- The foot of a coarse strainer stage, clamped on top of a collar in an oil filter element.
- Datum: the collar's flat top face, 154 mm across. A face O-ring lies in a recess there, out to 60 mm diameter, and needs a flat surface to press on.
- A valve nipple comes down through the middle. Its shank is 51.9 mm, and its 64 mm flange clamps the part from 11 mm above datum.
- The shank carries an O-ring of 3 mm cord, centred 4.5 mm above datum in a groove with a 47.2 mm floor. It must seal in this part.
- Above stand a steel tube, 112 mm outside and 107 mm inside, and a pleated mesh pack, 113 to 150 mm diameter. Their lower ends must be held and sealed.
- Up to 15 bar presses down on it.
- Gear oil, -20 to +90 °C. 1,500 a year, no dies.

The clamp length sets the height at 11 mm. Without dies, a piece turned from 6061-T6, channel included, is the simple route.

The channel is 8 mm deep and 151 mm outside, and epoxy in it closes every pleat end. The 150 mm pack goes in with 0.5 mm a side. A 2 mm rim and a 3 mm floor remain, and the collar backs the floor against the 15 bar.

Inside the channel I leave a full-height hub, 105.5 mm across. It centres the tube with 0.75 mm a side and gives the flange solid metal to clamp.

The bore is 52 mm. Over the 47.2 mm groove floor, that leaves 2.4 mm for a 3 mm cord, a 20% squeeze. The nipple arrives from above with its ring already on, so the top of the bore has a 2 mm lead-in at 20°. The underside stays flat for the face seal.

The part in CadQuery (millimetres):

```python
"""Mesh cup."""

from math import radians, tan
import cadquery as cq

CAP_D = 155
CUP_H = 11
EDGE = 0.5
FLOOR, CHANNEL_H, CHANNEL_D = 3, 8, 151  # potting channels
LEAD_H, LEAD_ANGLE = 2, 20
TUBE_D = 112
TUBE_WALL = 2.5
TUBE_PLAY = 1.5  # over the hubs, for ovality and the weld's root
SEAT_HOLE = 52
HUB_D = TUBE_D - 2 * TUBE_WALL - TUBE_PLAY

cap_r, seat_r = CAP_D / 2, SEAT_HOLE / 2

# A turned body with chamfered edges and a lead-in at the top of its bore
cup = (
    cq.Workplane("XZ")
    .moveTo(cap_r - EDGE, 0)
    .lineTo(cap_r, EDGE)
    .lineTo(cap_r, CUP_H - EDGE)
    .lineTo(cap_r - EDGE, CUP_H)
    .lineTo(seat_r + LEAD_H * tan(radians(LEAD_ANGLE)), CUP_H)
    .lineTo(seat_r, CUP_H - LEAD_H)
    .lineTo(seat_r, EDGE)
    .lineTo(seat_r + EDGE, 0)
    .close()
    .revolve(360, (0, 0, 0), (0, 1, 0))
)

channel = (
    cq.Workplane("XY", origin=(0, 0, FLOOR))
    .circle(CHANNEL_D / 2)
    .circle(HUB_D / 2)
    .extrude(CHANNEL_H)
)

result = cup.cut(channel)
```
